Closes a crawler's hull against 10 m of water outside and up to 1.3 bar of warm nitrogen inside, and carries the deck fittings. Datum: hull's top face, mid-plane, middle of the wheelbase; +y rearward.
- Hull: 90 × 360 from y −170; opening 74 × 335 from y −165, corners 10.5; 16 M3 at x ±40.5, from y −162 every 49.
- Two link lugs: M4 at (±20, −53 and −43), 6 engaged; each pulled up with 600 N at y −63.
- Cable clip: M4 at (8, −51).
- Junction box at y 16: 22 mm cable way, four M3 from below on 29.
- Gas valve M8 × 1 at y 159.
- Below, parts reach z 0 outside y −62 to −38; plugs and wires reach 3 higher over 58 × 37 at y −17.5 and 58 × 20 at y 90, as do capacitors (room 14) at (22, 13) and (−23, 10). Within y −62 to −38, and for 6 mm in from the opening's wall all round, parts stay at least 5.5 below z 0, but for set screws at (±31.5, −68).
- Must lift off without prying.
- 60 a year.

I seal on a spigot that enters the opening, not on the top face: the O-ring is then squeezed by the groove's depth, however the screws are tightened. A 2 mm cord in a 1.6 mm gap gives 20 %. The lid is milled from 6061 plate, and the groove is cut round the spigot with a disc cutter.

The deck is 6 thick. Under the lugs the spigot's full depth stays as a bridge, 11.5 in all. The lugs' pull acts ahead of their screws and puts about 900 N on each front one, and here the M4 threads can end blind, without a leak path.

Elsewhere the underside is cleared, with pockets 3.5 deep over plugs and capacitors. The 2.5 mm left there is enough: even as a loose strip across the whole 74 mm opening, it would see only about 66 MPa from 1 bar of water. The gas lifts it against the screw rows, 81 mm apart, and 1.3 bar makes that about 102 MPa; 6061-T6 yields at about 275.

Four extra M3 threads in the rim take lid screws as jacks, so nobody needs a screwdriver in the joint. Let the gas out at the valve before loosening any screw: at 1.3 bar it pushes the lid up with 3.2 kN and would throw it off.

CAD program (CadQuery, mm):

```python
"""Lid. z = 0 is the face that lies on the hull."""

import cadquery as cq

PITCH = {1.6: 0.35, 2: 0.4, 2.5: 0.45, 3: 0.5, 4: 0.7, 5: 0.8, 6: 1, 8: 1.25}  # ISO 261, coarse
CLEARANCE = {1.6: 1.8, 2: 2.4, 2.5: 2.9, 3: 3.4, 4: 4.5, 5: 5.5, 6: 6.6}  # ISO 273
LEAD_IN = 0.5
HULL_X, HULL_FRONT, HULL_REAR, HULL_CORNER = 45, -170, 190, 4
HULL_TOP = 39
DECK = 45
ROOM_X = 37
ROOM_FRONT = -165
ROOM_REAR = 170
ROOM_CORNER = 10.5
LID_SPIGOT = 5.5
LID_RIM = 6
LID_GROOVE = (1, 2.7, 1.6)
LID_BRIDGE = (-62, -38)  # stays thick under the lugs
LID_RELIEFS, LID_RELIEF_DEEP, LID_CUTTER_R = [(58, 37, -17.5), (58, 20, 90)], 3.5, 4.5  # over the boards' plugs, wires and capacitors: width, length, y
LID_SCREW_X, LID_SCREW_Y, LID_SCREW_PITCH, LID_SCREW_ROWS = 40.5, -162, 49, 8
LID_SCREWS = [(s * LID_SCREW_X, LID_SCREW_Y + k * LID_SCREW_PITCH) for s in (1, -1) for k in range(LID_SCREW_ROWS)]
LID_JACKS = [(s * LID_SCREW_X, LID_SCREW_Y + k * LID_SCREW_PITCH) for s in (1, -1) for k in (0.5, LID_SCREW_ROWS - 1.5)]  # four lid screws turned in here lift the lid off
VALVE_Y, VALVE_THREAD = 159, (8, 1)
SPLICE_X = -4
SPLICE_Y = (-43, -59)
P_CLIP_LEG = (12, 17, 4.4)
P_CLIP_SCREW = (SPLICE_X + P_CLIP_LEG[0], sum(SPLICE_Y) / 2)
TENSION_AT = (31.5, -68)
LUG_X = (14, 26)
LUG_SCREWS = (-53, -43)
BOX_Y = 16
BOX_ROOM = (22, 23)
BOX_PCD = 29
DRIVE_BOARD_Y = 8
BULK_CAPACITORS, CAPACITOR_ROOM = [(-0.5, -13), (-14, -13), (22, 5), (-23, 2)], 14  # x, y from the drive board's middle; the last two have a pocket of their own in the lid
SIDES = (1, -1)  # left, right


def tapped(points, d, engaged):
    """A blind thread: tapped 1.5 pitches past the screw's tip, and drilled 1.5 more."""
    pitch = PITCH[d]
    return points.cboreHole(d - pitch, d, engaged + 1.5 * pitch, engaged + 3 * pitch)


def countersunk(points, d):
    return points.cskHole(CLEARANCE[d], d + 2 * 0.62 * d, 90)


def rounded_block(width, length, corner, y, height, z=0):
    return (
        cq.Workplane("XY", origin=(0, y, z))
        .rect(width, length)
        .extrude(height)
        .edges("|Z")
        .fillet(corner)
    )


def room_block(inset, height, z=0, y0=ROOM_FRONT, y1=ROOM_REAR):
    """The outline of the hull's room, drawn in by inset and extruded from z."""
    return rounded_block(
        2 * (ROOM_X - inset), y1 - y0 - 2 * inset, ROOM_CORNER - inset, (y0 + y1) / 2, height, z
    )


thick, (land, width, deep) = DECK - HULL_TOP, LID_GROOVE
lid = (
    rounded_block(2 * HULL_X, HULL_REAR - HULL_FRONT, HULL_CORNER, (HULL_FRONT + HULL_REAR) / 2, thick)
    .faces(">Z")
    .edges()
    .chamfer(0.8)
)
spigot = room_block(0.1, -LID_SPIGOT).faces("<Z").edges().chamfer(LEAD_IN)
lid = lid.union(spigot)

# O-ring groove
lid = lid.cut(room_block(0, -width, -land).cut(room_block(deep, -width, -land)))

# headroom over the lift's sector and the boards
lid = lid.cut(room_block(LID_RIM, -LID_SPIGOT, y1=LID_BRIDGE[0] + LID_RIM))
lid = lid.cut(room_block(LID_RIM, -LID_SPIGOT, y0=LID_BRIDGE[1] - LID_RIM))
lid = lid.cut(
    cq.Workplane("XY")
    .pushPoints([(s * (TENSION_AT[0] - 2), TENSION_AT[1]) for s in SIDES])
    .circle(LID_CUTTER_R)
    .extrude(-LID_SPIGOT)
)
for wide, long, y in LID_RELIEFS:
    lid = lid.cut(rounded_block(wide, long, LID_CUTTER_R, y, LID_RELIEF_DEEP))
lid = lid.cut(
    cq.Workplane("XY")
    .pushPoints([(x, DRIVE_BOARD_Y + y) for x, y in BULK_CAPACITORS[2:]])
    .circle(CAPACITOR_ROOM / 2)
    .extrude(LID_RELIEF_DEEP)
)

lid = lid.copyWorkplane(cq.Workplane("XY", origin=(0, 0, thick)))
lid = countersunk(lid.pushPoints(LID_SCREWS), 3)
lid = lid.pushPoints(LID_JACKS).hole(3)
lid = tapped(lid.pushPoints([(s * sum(LUG_X) / 2, y) for s in SIDES for y in LUG_SCREWS]), 4, 6)
lid = tapped(lid.pushPoints([P_CLIP_SCREW]), 4, 6.6)
lid = lid.pushPoints([(0, BOX_Y)]).hole(BOX_ROOM[0])  # cable way
lid = lid.pushPoints([(0, VALVE_Y)]).hole(VALVE_THREAD[0])

underside = cq.Workplane(cq.Plane(origin=(0, BOX_Y, 0), xDir=(1, 0, 0), normal=(0, 0, -1)))
lid = countersunk(lid.copyWorkplane(underside).polarArray(BOX_PCD / 2, 45, 360, 4), 3)

result = lid
```
